Closes the back of a laboratory press and carries its connections. Datum: centre line, top of base plate; x right seen from the front. 150 a year.

- Space: x = ±337, up to 355.
- Fixing: M4 nuts in side flanges (x beyond ±313) at x = ±323, heights 30, 180, 330.
- Fan, 120 mm: (−245, 265), M4 at ±52.5.
- Mains inlet, body 32 × 25 mm: (250, 225), M4 at ±24 in x.
- Breaker, nose 38 × 36 mm: (250, 300), M3 at ±9.6, ±26.2.
- Four 12 mm fuse holders with one flat, 5.3 mm above centre: height 185, x = 212.5 to 287.5.
- Water: G3/4 at (−252, 26); 13 mm spigot at (−208, 18).
- Service access to x = −115 to 155, heights 90 to 310, under a cover with M4 screws at x = ±168, heights 75, 195, 315.
- Foot nuts, 15 mm wide, stand 20 mm inside at x = ±295.
- Earth connection; splashes.

With this many openings the panel is a laser job: one blank of 1.2 mm steel, bent and powder coated against splashes.

It is 674 mm wide and 354.5 mm high. A sheet this thin with a large hole would flap, so top and bottom edges are bent inward as 16 mm lips. The lower one stops at x = ±270, because it would strike the foot nuts. The upper one runs to ±310, short of the side flanges.

The service opening is 320 × 270 mm. It covers the access asked for and leaves metal for the cover's six clinch nuts.

Each fuse hole has a flat, so the holder cannot turn while its cap is unscrewed. The fan blows through a 114 mm hole. Inlet and breaker get 0.3 mm of play all round. Water passes through 30 and 16 mm holes that do not touch the fittings. A 5 mm hole at (205, 325) takes the earth stud. Powder insulates, so the stud is pressed in before coating, and its thread and a 12 mm circle round it on the inside are masked.

CAD program (build123d, mm):

```python
"""Rear panel. x is as in the brief; y is the height above the ground, so the top of the base plate lies at y = 10; z = 0 is the outer face, and z runs into the press."""

import math
from build123d import *

SIDES = (-1, 1)
CLEAR = {3: 3.4, 4: 4.5, 5: 5.5, 6: 6.6, 8: 9, 12: 13.5}
CLINCH_HOLE = 5.4
STUD_HOLE = 5


def corners(x, y):
    return [(-x, -y), (x, -y), (x, y), (-x, y)]


FOOT_H = 7
BASE_T = 3
FLOOR, DECK = FOOT_H + BASE_T, 408
SIDE_X = 337
COVER_T = 1.2
COVER_BEND = 1.5
FLANGE_HOLE = 14
COVER_OUT = COVER_T + COVER_BEND
SKIRT = 43
REAR_SCREWS_Z = (40, 190, 340)
REAR_TOP, REAR_LIP, REAR_LIP_HALVES = DECK - SKIRT - 0.5, 16, (270, 310)
HATCH_AT = (0, 205)
HATCH = (320, 270)
HATCH_RIM = 16
HATCH_SCREWS = [(s * (HATCH[0] + HATCH_RIM) / 2, z) for s in SIDES for z in (-120, 0, 120)]
WATER_AT = (-230, 298)
WATER_LINE_Z = 26
TAP = (-22, WATER_LINE_Z, 26.44)
DRAIN = (22, 18, 13)
FAN_X = -245
FAN_Z = 275
FAN_W = 120
FAN_SCREWS = corners(52.5, 52.5)
INLET_X, INLET_Z, INLET_BODY, INLET_SCREW_X = 250, 235, (32, 25), 24  # IEC 60320 C20
BREAKER_Z, BREAKER, BREAKER_NOSE, BREAKER_SCREWS = 310, (38, 64, 50), 36, corners(9.6, 26.2)  # above the inlet
FUSES = [(INLET_X + 25 * k - 37.5, 195) for k in range(4)]
FUSE_D = 12
FUSE_FLAT = 5.3
EARTH_REAR = (205, 335)


def folded(points, t, r, plane):
    """The section of a bent sheet: one face runs through the points, and the metal lies to its left."""
    line = [Vector(p) for p in points]
    ways = [(b - a).normalized() for a, b in zip(line, line[1:])]
    lefts = [Vector(-w.Y, w.X) for w in (ways[0], *ways, ways[-1])]
    other = [p + (a + b) * t / (1 + a.dot(b)) for p, a, b in zip(line, lefts, lefts[1:])]
    with BuildSketch(plane) as sketch:
        with BuildLine():
            Polyline(*line, *other[::-1], close=True)
        make_face()
        for k in range(1, len(line) - 1):
            turns_left = ways[k - 1].cross(ways[k]).Z > 0
            for point, radius in ((line[k], r + t * turns_left), (other[k], r + t * (not turns_left))):
                fillet(sketch.vertices().sort_by_distance(point)[0], radius)
    return sketch.sketch


def fuse_neck(play=0):
    """Its flat keeps a fuse holder from turning."""
    with BuildSketch() as sketch:
        Circle(FUSE_D / 2 + play)
        with Locations((0, FUSE_FLAT + play)):
            Rectangle(FUSE_D, FUSE_D, align=(Align.CENTER, Align.MIN), mode=Mode.SUBTRACT)
    return sketch.sketch


with BuildPart() as part:
    with BuildSketch():
        with Locations((0, FLOOR + COVER_OUT)):
            RectangleRounded(2 * SIDE_X, REAR_TOP - FLOOR - 2 * COVER_OUT, 2, align=(Align.CENTER, Align.MIN))
        with Locations((FAN_X, FAN_Z)):
            Circle(FAN_W / 2 - 3, mode=Mode.SUBTRACT)
        with Locations((INLET_X, INLET_Z)):
            RectangleRounded(INLET_BODY[0] + 0.6, INLET_BODY[1] + 0.6, 2, mode=Mode.SUBTRACT)
        with Locations(*[(s * (SIDE_X - FLANGE_HOLE), z) for s in SIDES for z in REAR_SCREWS_Z], *[(FAN_X + x, FAN_Z + z) for x, z in FAN_SCREWS]):
            Circle(CLEAR[4] / 2, mode=Mode.SUBTRACT)
        with Locations(*[(INLET_X + s * INLET_SCREW_X, INLET_Z) for s in SIDES]):
            Circle(CLINCH_HOLE / 2, mode=Mode.SUBTRACT)
        with Locations((INLET_X, BREAKER_Z)):
            RectangleRounded(BREAKER[0] + 0.6, BREAKER_NOSE + 0.6, 1, mode=Mode.SUBTRACT)
            with Locations(*BREAKER_SCREWS):
                Circle(CLEAR[3] / 2, mode=Mode.SUBTRACT)
        with Locations(*FUSES):
            add(fuse_neck(0.2), mode=Mode.SUBTRACT)
        with Locations(HATCH_AT):
            RectangleRounded(*HATCH, 10, mode=Mode.SUBTRACT)
            with Locations(*HATCH_SCREWS):
                Circle(CLINCH_HOLE / 2, mode=Mode.SUBTRACT)
        for x, z, d in (TAP, DRAIN):
            with Locations((WATER_AT[0] + x, FLOOR + z)):
                Circle(math.ceil(d / 2 + 1), mode=Mode.SUBTRACT)
        with Locations(EARTH_REAR):
            Circle(STUD_HOLE / 2, mode=Mode.SUBTRACT)
    extrude(amount=COVER_T)
    lips = [(FLOOR, REAR_LIP), (FLOOR, 0), (FLOOR + 10, 0)], [(REAR_TOP - 10, 0), (REAR_TOP, 0), (REAR_TOP, REAR_LIP)]
    for lip, half in zip(lips, REAR_LIP_HALVES):
        extrude(folded(lip, COVER_T, COVER_BEND, Plane.YZ), half, both=True)

result = part.part
```
